A tracked crop carrier has a long housing over each rubber track. This part closes the housing's top and carries a gearmotor. Datum: the middle of the driven end, x across, y along.

- Two upright walls, 4 mm thick, stand with their inner faces at x = ±108 and run from y = 0 to 1,350. Tops are to be flush. The wall toward the machine's middle is cut 25 mm lower from y = 85 to 218.
- Seven 40 mm square posts stand on top, centred on x = ±92, and carry the tool frame.
- The gearmotor's sliding base is held by M8 bolts at x = ±58, y = 130 and 225. Their nuts, M8 weld nuts to DIN 929 with a 10.5 mm centring collar, sit underneath, out of reach once the machine is built. The base has its own slots.
- The gearmotor weighs 10 kg. At peak torque its chain, 162 mm out from the housing's middle and so beyond the outer wall, pulls the base down with 2.5 kN, at about y = 130.
- Slanted kerb knocks of up to 4 kN on one wheel reach the housing.
- Mud and rain; 60 a year.

The brief wants a flat, closed top between two walls, so I use one plain S235 plate, 216 × 1,350 × 4 mm. It is laser-cut with its holes, then welded between the walls.

Sitting between them rather than on them keeps the tops flush. Each post spans x = 72 to 112, so it stands partly on the deck and partly on the wall's upper edge. Only its outer 4 mm is over the wall; as its middle is 18 mm inside the wall's, the rest of its load reaches the wall through the deck and its weld.

Four 10.7 mm round holes take the M8 bolts. They needn't be slots, as the base has its own. The nuts are welded underneath, so nobody has to hold them. Their 10.5 mm collars set the size of the holes: the usual 9 mm for an M8 bolt would be 1.5 mm too small to let them in.

At 4 mm the plate matches the walls it is welded to. The chain's 2.5 kN acts 52 mm outside the outer wall's middle and tips the base over it with 130 N m, so the two far bolts, 168 mm from that wall, lift the deck with 0.77 kN. The front one is in line with the chain, so I count all of it there, beside the cut in the other wall, where the deck's edge has no weld: 0.77 kN, 45 mm from the end of a 133 mm span, bends a strip 50 mm wide, less half a 10.7 mm hole, with 23 N m. That is 193 MPa, under the 235 MPa of S235 but with little to spare. The slanted kerb load is its doubtful case: I expect yielding well below 4 kN, so a prototype has to be tried at a kerb.

The model, in FreeCAD:

```python
"""Deck."""

import FreeCAD as App
import Part
from FreeCAD import Vector

NUT_HOLE = 10.7  # takes the 10.5 mm centring collar of an M8 weld nut
LENGTH = 1350
BAY = 224  # over the outer faces of the two walls
PLATE = 4
WALL_OUT = BAY / 2
WALL_IN = WALL_OUT - PLATE
BASE_BOLTS = [(x, y) for x in (-58, 58) for y in (130, 225)]

deck = Part.makeBox(2 * WALL_IN, LENGTH, PLATE, Vector(-WALL_IN, 0, 0))
for x, y in BASE_BOLTS:
    deck = deck.cut(Part.makeCylinder(NUT_HOLE / 2, PLATE + 2, Vector(x, y, -1)))

result = deck
Part.show(result)
```
